Circulating water is cooled or heated in a flat plate pressed onto six thermoelectric modules. Datum: centre of the module faces, z upward.

- Modules: 40 x 40 mm at x = 0, ±54, y = ±23, lifting 37 W each. They need flatness of 0.025 mm and even pressure.
- Eight M4 clamp screws, 1.3 kN each, at x = ±27, ±81, y = ±23, in insulating bushes of 5.6 mm diameter.
- Hose barbs with 7.9 x 5 mm shanks enter at x = -90, y = ±41, z = 6; the outlet is at +41.
- A 3.2 mm sensor tube enters at x = -54, y = 50, z = 6 and reaches 11.5 mm in, across the outlet stream.
- A thermostat's M4 stud enters from above at x = 0, y = -23.
- Room: 200 x 114 mm, 15 mm high including a cover.
- Up to 4 L/min; leak test at 3 bar.
- Water or 20% glycol, touching no copper or aluminium.
- 2,000 a year.

With copper and aluminium barred, the plate is stainless 304, which conducts poorly. So the water has to come close to the modules and pass them often.

A channel milled from above leaves a 2 mm floor. The modules draw 222 W over 0.0096 m², but water covers only 22 mm of each module's 40 mm width, so this costs about 222 / 0.0096 x 40 / 22 x 0.002 / 15 = 5.6 K. The channel is 6 mm wide and 9.5 mm deep, in eight passes, four over each row of modules. At 4 L/min the water moves at 67 cm³/s / 57 mm² = 1.2 m/s.

Lands between passes are at least 3 mm wide, for brazing on a lid. They widen to 12 mm along the screw rows, so each 6 mm bush hole keeps 3 mm of metal on both sides. The thermostat's blind M4 hole uses the same land.

The barb sockets are 8 mm wide and 6 mm deep, and 6.5 mm bores lead on to the channel ends. A 3.3 mm hole admits the sensor tube to the last pass. The plate measures 180 x 100 x 11.5 mm; its module face is ground after brazing, which would otherwise spoil the flatness.

The part in build123d (millimetres):

```python
"""Liquid plate."""

from build123d import *

BARB_BORE = 6.5
M4_DRILL = 3.3
MODULE_PITCH = 54
MODULE_ROWS = 46
PLATE = (180, 100)
PLATE_T = 11.5
CHANNEL_W, CHANNEL_FLOOR, CHANNEL_X, CHANNEL_Y = 6, 2, 68, sorted(s * y for s in (-1, 1) for y in (5, 14, 32, 41))
BUSH_HOLE = 6
SOCKET_Y = CHANNEL_Y[-1]
SOCKET_Z = 6
SOCKET_D = 8
SOCKET_DEEP = 6
WELL_HOLE = 3.3
STAT_STUD = 6
STAT_DRILL = 7.5
MODULES = [(i * MODULE_PITCH, j * MODULE_ROWS / 2) for j in (-1, 1) for i in (-1, 0, 1)]
CLAMPS = [(i * MODULE_PITCH / 2, j * MODULE_ROWS / 2) for j in (-1, 1) for i in (-3, -1, 1, 3)]
CHANNEL = [(i * CHANNEL_X, y) for k, y in enumerate(CHANNEL_Y) for i in ((1, -1) if k % 2 else (-1, 1))]
PLATE_STAT = MODULES[1]
SENSOR_X = -MODULE_PITCH
RIGHT = (1, 0, 0)
LEFT = (-1, 0, 0)
BACK = (0, 1, 0)
CUT = Mode.SUBTRACT


def seat(way, x, y, z):
    """A place whose z axis points the given way."""
    return Plane((x, y, z), x_dir=BACK if way[0] else RIGHT, z_dir=way).location


def lifted(places, z):
    return [place * Pos(0, 0, z) for place in places]


SOCKETS = [seat(LEFT, -PLATE[0] / 2, s * SOCKET_Y, SOCKET_Z) for s in (-1, 1)]
PLATE_SENSOR = seat(BACK, SENSOR_X, PLATE[1] / 2, SOCKET_Z)


def rod(d, z0, z1, at=(Pos(),), mode=Mode.ADD):
    with Locations(*lifted(at, (z0 + z1) / 2)):
        Cylinder(d / 2, z1 - z0, mode=mode)


def pad(size, z0, z1, at=(Pos(),), r=0, grow=0, taper=0, mode=Mode.ADD):
    """A rectangle with corners of radius r, extruded from z0 to z1."""
    with BuildSketch(*lifted(at, z0)) as sketch:
        w, h = size[0] + grow, size[1] + grow
        RectangleRounded(w, h, r) if r else Rectangle(w, h)
    extrude(sketch.sketch, z1 - z0, taper=taper, mode=mode)


def turned(*outline, at=Pos(), mode=Mode.ADD):
    """An outline of (radius, height), revolved."""
    with BuildSketch(at * Plane.XZ.location) as sketch:
        Polygon(*outline, align=None)
    revolve(sketch.sketch, Axis(at), mode=mode)


def tapped(places, d, deep, drill, drill_deep):
    rod(d, -deep, 0, places, CUT)
    rod(drill, -drill_deep, 0, places, CUT)


with BuildPart() as plate:
    pad(PLATE, 0, PLATE_T)
    with BuildSketch(Plane.XY.offset(CHANNEL_FLOOR)):
        for a, b in zip(CHANNEL, CHANNEL[1:]):
            SlotCenterPoint((Vector(a) + Vector(b)) / 2, b, CHANNEL_W)
    extrude(amount=PLATE_T, mode=CUT)
    rod(BUSH_HOLE, 0, PLATE_T, [Pos(*p) for p in CLAMPS], CUT)
    for place in SOCKETS:
        turned((0, 0), (SOCKET_D / 2, 0), (SOCKET_D / 2, -SOCKET_DEEP), (0, -SOCKET_DEEP - 0.3 * SOCKET_D), at=place, mode=CUT)
    rod(BARB_BORE, CHANNEL_X - PLATE[0] / 2, 0, SOCKETS, CUT)
    rod(WELL_HOLE, SOCKET_Y - PLATE[1] / 2, 0, [PLATE_SENSOR], CUT)
    tapped([Pos(*PLATE_STAT, PLATE_T)], 4, STAT_STUD, M4_DRILL, STAT_DRILL)

result = plate.part
```
